Needed: the top of the turning bell for a drone motor that spins clockwise, seen from above. It joins shaft, steel ring, magnets and propeller. Heights are from the motor's mounting face.

- Shaft: 3.16 mm, ending at 30. A spring washer on the upper bearing needs a face at 22.
- Stator: 22 mm across up to 19.5; coils within 21 mm across up to 21.3. Air must get out above them.
- Steel ring: 25.5 mm bore, 27.5 mm outside, top at 24, bonded on.
- Fourteen magnets inside the ring, each 20° wide and 1.5 mm thick, tops at 20, equally spaced.
- Propeller: seat at 26.5, hub 8 mm high. Its socket is 9.5 mm round, 6.5 mm across flats and 5.8 mm deep, with a cone that narrows by 20° a side from 11.26 mm at the mouth. Above the socket the bore is 6.2 mm.
- A 1.6 mm washer and an M6 nut with 9 mm of thread clamp it; the spin must not loosen them.
- 0.15 N m and 8.2 N of thrust; 4,000 a year.

Everything here must run true at 7,400 rpm, so shaft hole, spigot and cone are turned in aluminium 6061-T6; flats, vents and notches are milled.

The shaft is pressed 0.015 mm tight into a 3.145 mm hole, onto a floor at 30 that sets its height. A 25.47 mm spigot centres the steel ring, and a flange stops it. Fourteen notches in the skirt space the magnets and stop their tops at 20, so gluing needs no jig. The skirt clears the stator by 0.4 mm.

The propeller's cone is 0.04 mm smaller than the cap's, so the nut draws it down without play. A key of 9.35 mm, with flats 6.35 mm apart, takes the torque, about 22 N at each flat. It ends 0.3 mm short of the socket's floor.

The M6 stud has a left-hand thread, which tightens against clockwise spin. It ends at 43.5, 7.4 mm inside the nut. Six 4.2 mm vents fit between propeller seat and skirt.

The model, in CadQuery:

```python
"""Left-hand bell cap."""

import math
import cadquery as cq

MOTOR_D = 27.5
SHAFT_TOP = 30
RING_BORE = 25.5
RING_TOP = 24
POLES = 14
MAGNET_Z = 7
MAGNET_H = 13
MAGNET_ARC = 20
GLUE = 0.03
CAP_Z, CAP_RIM, CAP_CONE, PROP_SEAT, PROP_SEAT_D = 22, 24.6, 25.8, 26.5, 14
CAP_VENTS, CAP_VENT_R, CAP_VENT_D = 6, 9.2, 4.2
SKIRT_BORE, SKIRT_Z, NOTCH_PLAY = 22.8, 18.5, 0.2  # a notch in the cap's skirt spaces and stops each magnet; the play is in degrees a side
SHAFT_HOLE, SHAFT_DRILL, SHAFT_REAMED = 3.145, 3, SHAFT_TOP - 0.5  # a 1/8 inch reamer, 0.03 under; the shaft is pressed, with retaining compound, onto the hole's flat floor
SPIGOT_D = RING_BORE - GLUE  # the flux ring is bonded on
PILOT_CONE_D = 11.3
PILOT_CONE_H = 1.5
PILOT_CONE_ANGLE = 20
DRIVE_KEYS, DRIVE_PLAY, DRIVE_TOP = {1: (8.5, 7.4), -1: (9.5, 6.5)}, 0.15, 32  # each hand's socket, round and across its flats: neither goes on the other's cap
STUD_D = 6
STUD_RELIEF_D = 4.6
STUD_RELIEF = 2
STUD_TOP = 43.5


def section(corners):
    """Half section (r, z) of a round piece."""
    return cq.Workplane("XZ").polyline(corners).close()


def tan(degrees):
    return math.tan(math.radians(degrees))


def drive_sizes(hand):
    """The cap's key, round and across its flats."""
    return [size - DRIVE_PLAY for size in DRIVE_KEYS[hand]]


hand = -1

(drive_d, drive_flats), spigot, skirt, stud, relief = drive_sizes(hand), SPIGOT_D / 2, SKIRT_BORE / 2, STUD_D / 2, DRIVE_TOP + STUD_RELIEF
drive, cone, cone_top, magnet_top = drive_d / 2, PILOT_CONE_D / 2, PROP_SEAT + PILOT_CONE_H, MAGNET_Z + MAGNET_H
notch = section(
    [(skirt - 1, SKIRT_Z), (spigot + 1, SKIRT_Z), (spigot + 1, magnet_top), (skirt - 1, magnet_top)]
).revolve(MAGNET_ARC + 2 * NOTCH_PLAY, (0, 0, 0), (0, 1, 0))
cap = section(
    [(SHAFT_HOLE / 2 + 0.2, CAP_Z), (skirt, CAP_Z), (skirt, SKIRT_Z), (spigot - 0.3, SKIRT_Z), (spigot, SKIRT_Z + 0.3), (spigot, RING_TOP),
     (MOTOR_D / 2, RING_TOP), (MOTOR_D / 2, CAP_RIM), (PROP_SEAT_D / 2, CAP_CONE), (PROP_SEAT_D / 2, PROP_SEAT),
     (cone, PROP_SEAT), (cone - PILOT_CONE_H * tan(PILOT_CONE_ANGLE), cone_top), (drive, cone_top), (drive, DRIVE_TOP - 0.4), (drive - 0.4, DRIVE_TOP),
     (STUD_RELIEF_D / 2, DRIVE_TOP), (STUD_RELIEF_D / 2, relief), (stud, relief), (stud, STUD_TOP - 0.7), (stud - 0.7, STUD_TOP), (0, STUD_TOP),
     (0, SHAFT_TOP), (SHAFT_DRILL / 2, SHAFT_TOP), (SHAFT_DRILL / 2, SHAFT_REAMED), (SHAFT_HOLE / 2, SHAFT_REAMED), (SHAFT_HOLE / 2, CAP_Z + 0.2)]
).revolve(360, (0, 0, 0), (0, 1, 0))

# flats that drive the propeller
key = cq.Workplane("XY", origin=(0, 0, cone_top))
flats = (
    key.rect(PROP_SEAT_D, PROP_SEAT_D).extrude(DRIVE_TOP - cone_top)
    .cut(key.rect(2 * PROP_SEAT_D, drive_flats).extrude(DRIVE_TOP - cone_top))
)
cap = cap.cut(flats)

for k in range(POLES):
    cap = cap.cut(notch.rotate((0, 0, 0), (0, 0, 1), k * 360 / POLES - NOTCH_PLAY))

vents = cq.Workplane("XY").polarArray(CAP_VENT_R, 0, 360, CAP_VENTS).circle(CAP_VENT_D / 2).extrude(STUD_TOP)
cap = cap.cut(vents)

result = cap
```
